Two identical beams lie across the rover's chassis, one ahead of the middle and one behind. Design one that serves both places; we build six a year.

Measured from the centreline, the same on both sides:
- 35: a 25 mm square steel rail runs underneath. An M6 screw clamps tray, beam and rail together, inside a 10 mm spacer sleeve that passes right through the beam.
- 75: on the front beam, a pillar of the arm's pedestal stands on the tray. M8 screw from below, head 13 mm wide. It pushes or pulls up to 400 N.
- 270: on the rear beam, a roof post, with the same screw. Up to 50 N.
- 310: the body side's flange lies under the beam. M6 screw from below, nut above the tray. Up to 50 N.

The body sides' inner faces are 329 from the centreline at the beam's underside. The tray lies flat on top, 30 mm above the rails. Dry dust.

Everything here lies along one straight line, between two level faces 30 mm apart. That calls for a length of 30 × 30 × 2 mm square tube in 6063-T6, sawn and drilled. At 650 mm long it stops 4 mm short of each body side.

The pillars load it most: 400 N acts 40 mm outside the rail, or 16 N m. The body side's 50 N acts 275 mm outside it and adds 14 N m. Where the sleeve holes weaken the tube, about 1,300 mm³ of section modulus remains, so the stress is 23 MPa.

The holes do the real work, because a screw tightened across a hollow tube would crush it.
- At 35, both walls have 10.5 mm holes for the sleeve.
- At 75 and 270, the lower wall has 14 mm and the upper 9 mm. The M8 head passes inside and clamps the upper wall alone.
- At 310, the upper hole is 10.5 and the lower 6.6, so a short sleeve can drop in and stand on the lower wall.

Both beams carry the full pattern, so they can't be mixed up.

CAD program (CadQuery, mm):

```python
"""Long cross beam. It lies along Z, with the rover's centreline at z = 0 and its upper wall toward +Y."""

import cadquery as cq

CLEAR = {3: 3.4, 4: 4.5, 5: 5.5, 6: 6.6, 8: 9, 10: 10.3}

POST_X = 270
SILL_SCREW_X = 310
BEAM = 30
BEAM_WALL = 2
UPPER_RAIL_X = 35
LONG_BEAM = 325
PEDESTAL_X = 75


def two_walls(size, along, top, bottom):
    """A hole across a square tube, with a diameter for each wall."""
    upper = cq.Workplane("XZ").center(0, along).circle(top / 2).extrude(-size)
    lower = cq.Workplane("XZ").center(0, along).circle(bottom / 2).extrude(size)
    return upper, lower


SLEEVE_HOLE = 10.5
HEAD_HOLE = 14


def beam_holes():
    """The heads of the M8 screws pass the lower wall and bear on the upper one."""
    rows = [
        (UPPER_RAIL_X, SLEEVE_HOLE, SLEEVE_HOLE),
        (PEDESTAL_X, CLEAR[8], HEAD_HOLE),
        (POST_X, CLEAR[8], HEAD_HOLE),
        (SILL_SCREW_X, SLEEVE_HOLE, CLEAR[6]),
    ]
    return [h for x, top, bottom in rows for side in (-1, 1) for h in two_walls(BEAM, side * x, top, bottom)]


half = LONG_BEAM
size = BEAM
wall = BEAM_WALL

bore = (
    cq.Workplane("XY")
    .box(size - 2 * wall, size - 2 * wall, 2 * half)
    .edges("|Z")
    .fillet(3 - wall)
)
tube = cq.Workplane("XY").box(size, size, 2 * half).edges("|Z").fillet(3).cut(bore)
for hole in beam_holes():
    tube = tube.cut(hole)

result = tube
```
